- One of two swinging fingers of a robot gripper. A servo turns it, and it turns its partner.
- Datum: pivot axis and the face of the servo's horn.
- Horn: 18 mm across, two M2.5 threads on a 12 mm circle, 3.5 mm deep.
- Above: a fixed face at 18.4 mm with a 5.4 mm hole, 6.6 mm deep, on the pivot axis. The housing's slot is open from -1 to 19 mm.
- Partner: pivots 24 mm away and turns equally, the other way. Its sector has module 1.2 on a 12 mm pitch radius, with a gap on the centre line when shut.
- Swing: 23° from shut to open.
- A rubber pad, 11 x 16 x 1.5 mm, reaches out to 90 mm from the pivot. Pad tips meet midway when shut and must hold objects up to 60 mm wide.
- Servo torque 2.5 N m at most. 25 a year.

Arm, hub and teeth are one shape with a curved outline. At 25 a year sintered PA12 makes it in one piece without a tool, and nylon teeth run dry.

The finger is 18 mm high, nearly all the room, because the teeth need the width. Half the torque crosses to the partner: 1.25/0.012 = 104 N, or 104/(18 x 1.2 x 0.32) = 15 MPa. If one finger takes everything it doubles to 30 MPa, still below the nylon's yield.

The pad's seat is toed in by 10°. The pads therefore stand parallel when the finger is 10° open, on an object about 32 mm wide, and lean only moderately at either end of the swing.

Two screws, sunk 4.5 mm, run down into the horn. A 5 mm stub on top runs in the fixed hole and steadies the far end. The arm is about 10 mm thick and has a slot of 28 x 8 mm through it.

The model, in OpenSCAD:

```openscad
// Driven finger, shut. z = 0 lies at half its height, 9 mm above the horn's face.

$fn = 96;
eps = 0.01;

PIVOT_Y = 12;
HORN_PCD = 12;
FINGER_H = 18;
FINGER_L = 90;
FINGER_MODULE = 1.2;
FINGER_TEETH = 20;
FINGER_WINDOW = [49, 81, 8];  // start, end, height
// the pads are toed in, so that they stand parallel at half stroke
PAD_L = 12;
GRIP_PAD_T = 1.5;
PAD_TOE = 10;
CLEAR = 2.9;  // for the M2.5 horn screws

function polar(radius, angle, centre = [0, 0]) = centre + radius * [cos(angle), sin(angle)];

function ring(across, count, start = 0, centre = [0, 0]) =
    [for (k = [0 : count - 1]) polar(across / 2, start + 360 * k / count, centre)];

// Cubic curve through four points, spaced by their chords.
function weight(t, knots, i, j = 0) =
    j == len(knots) ? 1
    : (j == i ? 1 : (t - knots[j]) / (knots[i] - knots[j])) * weight(t, knots, i, j + 1);

function spline(points, steps = 64) =
    let (
        a = norm(points[1] - points[0]),
        b = a + norm(points[2] - points[1]),
        c = b + norm(points[3] - points[2]),
        knots = [0, a, b, c]
    )
    [for (s = [0 : steps]) [for (i = [0 : 3]) weight(c * s / steps, knots, i)] * points];

// Arc from a through b to c, less than half a turn.
function arc(a, b, c, steps = 8) =
    let (
        u = b - a,
        v = c - a,
        d = 2 * (u[0] * v[1] - u[1] * v[0]),
        o = a + [v[1] * (u * u) - u[1] * (v * v), u[0] * (v * v) - v[0] * (u * u)] / d,
        p = a - o,
        q = c - o,
        start = atan2(p[1], p[0]),
        sweep = atan2(p[0] * q[1] - p[1] * q[0], p * q)
    )
    [for (s = [0 : steps]) polar(norm(p), start + sweep * s / steps, o)];

module hole(d, z0, z1, at) {
    for (p = at)
        translate([p[0], p[1], z0]) cylinder(d = d, h = z1 - z0);
}

module rounded(length, width, radius) {
    offset(r = radius) square([length - 2 * radius, width - 2 * radius], center = true);
}

// Involute teeth, 20 degrees, one of them on +x.
module toothed(module_size, teeth, backlash) {
    pitch = module_size * teeth / 2;
    base = pitch * cos(20);
    tip = pitch + module_size;
    root = pitch - 1.25 * module_size;
    thick = module_size * PI / 2 - backlash;
    step = 360 / teeth;

    function involute(r) = tan(acos(base / r)) * 180 / PI - acos(base / r);
    function half(r) = thick / (2 * pitch) * 180 / PI + involute(pitch) - involute(max(r, base));

    polygon([
        for (k = [0 : teeth - 1])
            let (
                a = k * step,
                rising = arc(polar(base, a - half(base)), polar(pitch, a - half(pitch)), polar(tip, a - half(tip))),
                falling = arc(polar(tip, a + half(tip)), polar(pitch, a + half(pitch)), polar(base, a + half(base)))
            )
            each concat([polar(root, a - half(root))], rising, falling, [polar(root, a + half(root))])
    ]);
}

FINGER_TOP = FINGER_H / 2;
PAD_TIP = polar(GRIP_PAD_T, 90 - PAD_TOE, [FINGER_L, -PIVOT_Y]);  // the finger's face, from its pivot, when the pads' tips meet
PAD_HEEL = polar(PAD_L, 180 - PAD_TOE, PAD_TIP);
HORN_SCREWS = ring(HORN_PCD, 2);
HORN_SEAT = FINGER_TOP - 4.5;

module outline() {
    outer = spline([[0, 10], [28, 14.5], [60, 11], PAD_TIP + [0, 4.5]]);
    inner = spline([PAD_HEEL, [58, 2], [30, 4.5], [8, -4]]);
    polygon(concat(outer, [PAD_TIP], inner));
    circle(10.2);
}

module sector(tooth_at) {
    intersection() {
        rotate(tooth_at) toothed(FINGER_MODULE, FINGER_TEETH, 0.15);
        polygon([[0, 0], polar(20, tooth_at - 63), polar(20, tooth_at), polar(20, tooth_at + 45)]);
    }
}

// A finger round its pivot, shut; the other finger lies toward -y. tooth_at: the angle of one tooth.
module claw(tooth_at) {
    start = FINGER_WINDOW[0];
    end = FINGER_WINDOW[1];
    high = FINGER_WINDOW[2];
    difference() {
        linear_extrude(FINGER_H, center = true) {
            outline();
            sector(tooth_at);
        }
        translate([(start + end) / 2 - 2, 0, 0])
            rotate([90, 0, 0])
                linear_extrude(60, center = true)
                    rounded(end - start - 4, high, high / 2 - 0.5);
    }
}

difference() {
    union() {
        claw(-90);
        translate([0, 0, FINGER_TOP - eps]) cylinder(d = 5, h = 5 + eps);
    }
    hole(CLEAR, -FINGER_TOP - eps, FINGER_TOP + eps, HORN_SCREWS);
    hole(5, HORN_SEAT, FINGER_TOP + eps, HORN_SCREWS);
}
```
